In a 30:1 gearbox this shaft takes the motor's torque and drives a bronze wheel. Zero is the wheel's axis, and the motor is on the minus side.

- Motor face at −47 mm; its shaft is 11 mm across and 23 mm long, with a 4 mm key. It must slip in and out and take no thrust.
- Wheel: 30 teeth, module 1.5, 11 mm wide, axis 30 mm away, right-hand thread.
- Seal on an 18 mm track, from −42.5 to −38.5 mm.
- Front bearing 20 x 7 mm, from −37 to −30 mm.
- Rear bearing 12 x 10 mm, from 25.8 to 35.8 mm, then a 1 mm shim and a DIN 471 circlip.
- Speed 1,400 rpm. The teeth push with 1,060 N along the shaft, either way, and 390 N across it.
- The thread runs in oil, sliding at 1.1 m/s.
- The shop can't grind threads. It needs 40,000 a year.

With no thread grinder, the hardening mustn't bend the shaft. I turn it from tempered 31CrMoV9 and nitride it, which needs no quench. Seats and socket are ground, and the flanks only polished.

The motor's shaft enters a socket that runs from −45 to −23 mm, so 1 mm stays free at its end. The seal and the front bearing sit round the socket, which keeps the shaft short. A wider groove at the bottom gives the keyway's slotting tool room for chips.

The single thread is 18 mm across and 18 mm long, about four turns. At both ends the shaft drops to an 11.2 mm neck, just under the thread's root, so the tool runs out freely. The tooth forces bend the core with about 10.6 Nm. On a section modulus of 138 mm³ that is 77 MPa, low for this steel.

A collar stops each bearing. The rear one, with the circlip, carries the thrust both ways.

The model, in build123d:

```python
"""Worm."""

from math import asin, atan, cos, pi, radians, tan
from build123d import *

MODULE = 1.5
PRESSURE = 20
WORM_R = 7.5
WORM_TIP, WORM_ROOT = WORM_R + MODULE, WORM_R - 1.25 * MODULE
LEAD_ANGLE = asin(MODULE / 2 / WORM_R)
LEAD, FLANK = pi * MODULE / cos(LEAD_ANGLE), atan(tan(radians(PRESSURE)) / cos(LEAD_ANGLE))
FRONT_BEARING = (20, 32, 7, 23.8)
REAR_BEARING = (12, 32, 10, 18.4)
IN_SEAL = (18, 26, 4)
CAP_W = 4
SHIM_T = 1
BORE_CLIP, SHAFT_CLIP = (33.7, 1.3, 1.2), (11.5, 1.1, 1)  # DIN 472, DIN 471: groove diameter and width, ring thickness
TIGHT = 0.01
END_PLAY = 0.03
EDGE = 0.4
LEAD_IN = EDGE / tan(radians(30))
MOTOR_FACE = -47
NOSE = -34
REAR = 42
CAP_SEAT = REAR - CAP_W  # the cap stops on the bore circlip
CLIP_AT = CAP_SEAT - BORE_CLIP[2] - END_PLAY
REAR_SEAT = CLIP_AT - SHIM_T - REAR_BEARING[2]
SPIGOT_L = 4
FRONT_SEAT = NOSE + SPIGOT_L - FRONT_BEARING[2]
SOCKET_D, SOCKET_KEY, WORM_FRONT = 11.02, (4, 7.3), MOTOR_FACE + 2
SOCKET_END, SOCKET_DRILL, CHIP_D, CHIP_W = MOTOR_FACE + 24, 10.5, 15.3, 2.5
SOCKET_POINT = SOCKET_END + SOCKET_DRILL / 2 / tan(radians(70))
THREAD_L, NECK_D, NECK_START, FRONT_COLLAR_D, REAR_COLLAR_D, COLLAR_L = 18, 11.2, -17, 23, 16.5, 1.5
GROOVE_END, WORM_REAR = CLIP_AT + SHAFT_CLIP[2], CLIP_AT + 2.5


def turned(*points):
    """A solid about Z from (radius, z) corners; a third number rounds that corner."""
    with BuildPart() as part:
        with BuildSketch(Plane.XZ) as section:
            with BuildLine():
                Polyline([p[:2] for p in points], close=True)
            make_face()
            for r, z, radius in (p for p in points if len(p) > 2):
                fillet(section.vertices().sort_by_distance((r, z))[0], radius)
        revolve(axis=Axis.Z)
    return part.part


def core(*points):
    """The same, filled to the axis."""
    return turned((0, points[0][1]), *points, (0, points[-1][1]))


def mirrored(half):
    return half + [(r, -z) for r, z in reversed(half)]


def worm_outline(stock=0):
    """From the socket to the rear end; stock is left on the seal track and both journals."""
    track, front, rear = IN_SEAL[0] / 2 + stock, (FRONT_BEARING[0] + TIGHT) / 2 + stock, (REAR_BEARING[0] + TIGHT) / 2 + stock
    neck, collar, shoulder, bevel = NECK_D / 2, FRONT_COLLAR_D / 2, FRONT_SEAT + FRONT_BEARING[2], WORM_TIP - NECK_D / 2
    socket = [(track - stock - EDGE, WORM_FRONT), (track, WORM_FRONT + LEAD_IN), (track, FRONT_SEAT - EDGE), (front - stock - EDGE, FRONT_SEAT - EDGE),
              (front, FRONT_SEAT), (front, shoulder), (collar, shoulder), (collar, shoulder + COLLAR_L)]
    body = [(WORM_TIP, shoulder + COLLAR_L + collar - WORM_TIP)]
    run_out = [(WORM_TIP, NECK_START - bevel / 2), (neck, NECK_START), (neck, -THREAD_L / 2 - bevel), (WORM_TIP, -THREAD_L / 2)]
    back, rise = REAR_SEAT - COLLAR_L, REAR_COLLAR_D / 2 - neck
    run_in = [(WORM_TIP, THREAD_L / 2), (neck, THREAD_L / 2 + bevel), (neck, back - rise), (REAR_COLLAR_D / 2, back)]
    tail = [(REAR_COLLAR_D / 2, REAR_SEAT), (rear, REAR_SEAT), (rear, WORM_REAR - EDGE), (rear - EDGE, WORM_REAR)]
    return socket, body, run_out, run_in, tail


def thread_gap(r):
    """Width of the worm's groove at radius r."""
    return LEAD / 2 + 2 * (r - WORM_R) * tan(FLANK)


def make_ring(bore, outside, width):
    return turned((bore / 2, 0), (outside / 2, 0), (outside / 2, width), (bore / 2, width))


bore = SOCKET_D / 2
with BuildPart() as one_turn:
    with BuildLine():
        path = Helix(LEAD, LEAD, WORM_R)
    with BuildSketch(Plane.XZ):
        Polygon(*mirrored([(r, -thread_gap(r) / 2) for r in (WORM_ROOT, WORM_TIP + 0.2)]), align=None)
    sweep(path=path, is_frenet=True)
with BuildPart() as part:
    add(core(*sum(worm_outline(), [])))
    for turn in range(-3, 3):
        add(Pos(Z=turn * LEAD) * one_turn.part, mode=Mode.SUBTRACT)
    add(Pos(Z=GROOVE_END - SHAFT_CLIP[1]) * make_ring(SHAFT_CLIP[0], REAR_COLLAR_D, SHAFT_CLIP[1]), mode=Mode.SUBTRACT)
    add(turned((0, WORM_FRONT), (bore + EDGE / 2, WORM_FRONT), (bore, WORM_FRONT + EDGE / 2), (bore, SOCKET_END - CHIP_W), (CHIP_D / 2, SOCKET_END - CHIP_W),
               (CHIP_D / 2, SOCKET_END), (SOCKET_DRILL / 2, SOCKET_END), (0, SOCKET_POINT)), mode=Mode.SUBTRACT)
    with BuildSketch(Plane.XY.offset(WORM_FRONT)):
        Rectangle(SOCKET_KEY[1], SOCKET_KEY[0], align=(Align.MIN, Align.CENTER))
    extrude(amount=SOCKET_END - CHIP_W / 2 - WORM_FRONT, mode=Mode.SUBTRACT)

result = part.part
```
